- One of two upright cheeks that hold a quadcopter pilot's camera and let it tilt.
- Datum: the tilt axis, mm.
- It stands between a floor 15 below and a roof 15 above. Both are 2 thick and have openings 10 ahead of and 10 behind the axis, each taking a tongue 5 x 2 with 0.25 play.
- Posts leave room from 18.1 ahead to 16.1 behind.
- Two M2 screws enter the camera's side through the cheek: one on the axis, one 6.7 from it. The second lies 9 degrees ahead of straight down at 15 degrees of tilt, and 39 degrees ahead at 45.
- Tilt must stop at those two angles, and stay where it is set by hand.
- The 13 g camera sees 8 g, about 0.01 N·m on the axis.
- 4,000 a year; the same piece serves left and right.

Everything this cheek does lies in one plane, so it is a flat piece routed from 2 mm phenolic laminate. Being flat, it serves either side.

Four tabs, 5 mm long and 2 mm deep, fill the openings in floor and roof and finish flush. A round cutter leaves a radius in the inside corners, which would hold the shoulders off. Small 1.6 mm round reliefs beside each tab let them seat.

The pivot hole is 2.2 mm. Round it runs a curved slot, also 2.2 mm wide, on a 6.7 mm radius. Its centreline spans 28.4 degrees; with the screw's 0.1 mm of play at each end, the travel is the full 30, and the slot ends are the stops. A screw pulling 50 N at friction 0.2 holds 0.067 N·m, several times the need.

The front and rear edges are hollowed, and the top edge is notched. Two narrow slots complete the shape.

CAD program (OpenSCAD, mm):

```openscad
// Camera plate. x is the craft's y, which runs rearward, with the tilt axis at x = -45; y is the height over that axis.

$fn = 96;

PLATE_T = 2;
STANDOFF_L = 30;
M2_CLEAR = 2.2;
TAB_YS = [-55, -35];
TAB_L = 5;
TAB_RELIEF = 1.6;
CHEEK_FRONT = -62.5;
CHEEK_REAR = -29;
CHEEK_FRONT_EDGE = [[CHEEK_FRONT, 10, 1.5], [-54, 4, 4], [-54, -4, 4], [CHEEK_FRONT, -10, 1.5]];  // y, height over the pivot, radius
CHEEK_REAR_EDGE = [[CHEEK_REAR, -10, 1], [-31, -7, 4], [-31, 7, 4], [CHEEK_REAR, 10, 1]];
CHEEK_NOTCH = [[-38.5, 15, 0], [-39.5, 5.5, 4.4], [-47.5, 5.5, 4.4], [-50.5, 15, 0]];
CHEEK_SLOT_Y = -35.7;
CHEEK_SLOT = [8.5, 2];
CHEEK_NICK_Y = -40.7;
CHEEK_NICK = [9, 2];
PIVOT_Y = -45;
TILT_MIN = 15;
TILT_MAX = 45;
LOCK_R = 6.7;
LOCK_LAG = 6;  // the clamp screw lies below the pivot, so many degrees behind the case's upright

ARC_STEPS = 24;
half = STANDOFF_L / 2;

function xy(p) = [p[0], p[1]];
function unit(v) = v / norm(v);

// The points that round corner p, on the way from before to after, by its radius
function bend(before, p, after) =
    let (
        a = unit(xy(before) - xy(p)),
        b = unit(xy(after) - xy(p)),
        r = p[2],
        half_angle = acos(a * b) / 2,
        inward = unit(a + b),
        centre = xy(p) + inward * r / sin(half_angle),
        middle = atan2(-inward[1], -inward[0]),
        turn = sign(a[1] * b[0] - a[0] * b[1]) * (90 - half_angle)
    )
    r == 0 ? [xy(p)] : [
        for (i = [0 : ARC_STEPS])
            let (angle = middle + turn * (2 * i / ARC_STEPS - 1))
            centre + r * [cos(angle), sin(angle)]
    ];

// A face through corners [x, y, radius], each rounded by its radius
module outline(corners) {
    n = len(corners);
    polygon([
        for (i = [0 : n - 1])
            each bend(corners[(i + n - 1) % n], corners[i], corners[(i + 1) % n])
    ]);
}

// An upright slot; size is [overall length, width]
module slot(size) {
    hull()
        for (side = [1, -1])
            translate([0, side * (size[0] - size[1]) / 2])
                circle(d = size[1]);
}

// A slot along an arc about the origin, with round ends
module arc_slot(r, start, sweep, width) {
    angles = [for (i = [0 : ARC_STEPS]) start + sweep * i / ARC_STEPS];
    polygon(concat(
        [for (a = angles) (r + width / 2) * [cos(a), sin(a)]],
        [for (i = [ARC_STEPS : -1 : 0]) (r - width / 2) * [cos(angles[i]), sin(angles[i])]]
    ));
    for (a = [start, start + sweep])
        rotate(a)
            translate([r, 0])
                circle(d = width);
}

linear_extrude(PLATE_T)
    difference() {
        union() {
            outline(concat(
                [[CHEEK_FRONT, half, 0.5]],
                CHEEK_FRONT_EDGE,
                [[CHEEK_FRONT, -half, 0.5], [CHEEK_REAR, -half, 0.5]],
                CHEEK_REAR_EDGE,
                [[CHEEK_REAR, half, 0.5]],
                CHEEK_NOTCH
            ));
            for (y = TAB_YS, side = [1, -1])
                translate([y, side * half])
                    square([TAB_L, 2 * PLATE_T], center = true);
        }
        for (y = TAB_YS, side = [1, -1], end = [1, -1])
            translate([y + end * (TAB_L + TAB_RELIEF) / 2, side * half])
                circle(d = TAB_RELIEF);  // lets the shoulder seat
        translate([CHEEK_SLOT_Y, 0])
            slot(CHEEK_SLOT);
        translate([CHEEK_NICK_Y, -half])
            slot(CHEEK_NICK);
        translate([PIVOT_Y, 0]) {
            circle(d = M2_CLEAR);
            // The clamp screw's slot, whose ends stop the tilt
            arc_slot(LOCK_R, 270 + LOCK_LAG - TILT_MAX + 0.8, TILT_MAX - TILT_MIN - 1.6, M2_CLEAR);
        }
    }
```
